- Carries a servo motor in the base of a robot arm, shaft down, and lets it slide to tension a toothed belt.
- Datum: the motor's shaft axis, seen from above. The arm's base axis stands at (-88.0, 17.1), so the belt runs at 11° to x.
- Motor: 60 mm square, 1.6 kg, with a 50 mm pilot 2.5 mm high and four M4 threads on a 70 mm circle, on the diagonals.
- It rests on three posts, at (37.0, 30.1), (37.0, -32.9) and (-8.0, -32.9). M4 screws come up through slots in the posts, which allow 1.5 mm of travel either way along the belt.
- The pulley's flange is 32 mm across and starts 4.5 mm below the motor's face. The belt starts 6.25 mm below that face and runs out under the plate.
- Belt pull: 158 N at peak.
- Indoors, dry. 1,500 a year.

The belt passes under the plate, 6.25 mm below the motor's face, so the plate is 4 mm thick and the belt clears it by 2.25 mm. The pulley's 32 mm flange turns below the pilot's hole, and can't touch the plate. In that thickness M4 threads need steel; zinc-plated S235 gives them more than five turns. A flat piece like this is laser cut, then threaded and countersunk on a drill press.

The slots are in the posts, so the plate itself has three plain tapped holes. They lie outside the motor's 60 mm square, where a screw end can't touch its body. The motor's own screws are countersunk from below, which leaves the underside flat to slide on the posts.

A 50.4 mm hole takes the motor's pilot. The outline is a 76 mm square with 4 mm corners, which leaves at least 6 mm from each thread's centre to the edge.

The model, in OpenSCAD:

```openscad
// J1 motor plate.
//
// The origin is on the arm's base axis, level with the plate's underside, with z up; the motor's shaft axis is at (87.95, -17.10).

$fn = 96;
eps = 0.01;

function polar(radius, angle, centre = [0, 0]) = centre + radius * [cos(angle), sin(angle)];

function bolt_circle(pcd, count, start = 0, centre = [0, 0]) =
    [for (k = [0 : count - 1]) polar(pcd / 2, start + 360 * k / count, centre)];

CLEAR = 4.5;
SUNK_HEAD = 2.24;  // ISO 10642, times the thread
MOTOR_PILOT = 50;
MOTOR_PCD = 70;
MOTOR_SCREW = 4;
BELT_SPAN = 89.6;
THICK = 4;

J1_BELT_ANGLE = -11;
J1_MOTOR = polar(BELT_SPAN, J1_BELT_ANGLE);
POSTS = [[125, -50], [125, 13], [80, -50]];
POST_THREAD = 4;

module oblong(a0, a1, b0, b1, radius) {
    offset(r = radius) offset(delta = -radius)
        translate([a0, b0]) square([a1 - a0, b1 - b0]);
}

module drill(d) {
    translate([0, 0, -eps]) cylinder(d = d, h = THICK + 2 * eps);
}

// Countersunk from the underside
module sink(thread) {
    head = thread * SUNK_HEAD / 2;
    r = CLEAR / 2;
    drill(CLEAR);
    translate([0, 0, -eps]) cylinder(r1 = head + eps, r2 = r, h = head - r + eps);
}

difference() {
    linear_extrude(THICK) oblong(56, 132, -56, 20, 4);

    translate(J1_MOTOR) drill(MOTOR_PILOT + 0.4);

    // motor screws
    for (spot = bolt_circle(MOTOR_PCD, 4, 45, J1_MOTOR))
        translate(spot) sink(MOTOR_SCREW);

    // threads
    for (spot = POSTS)
        translate(spot) drill(POST_THREAD);
}
```
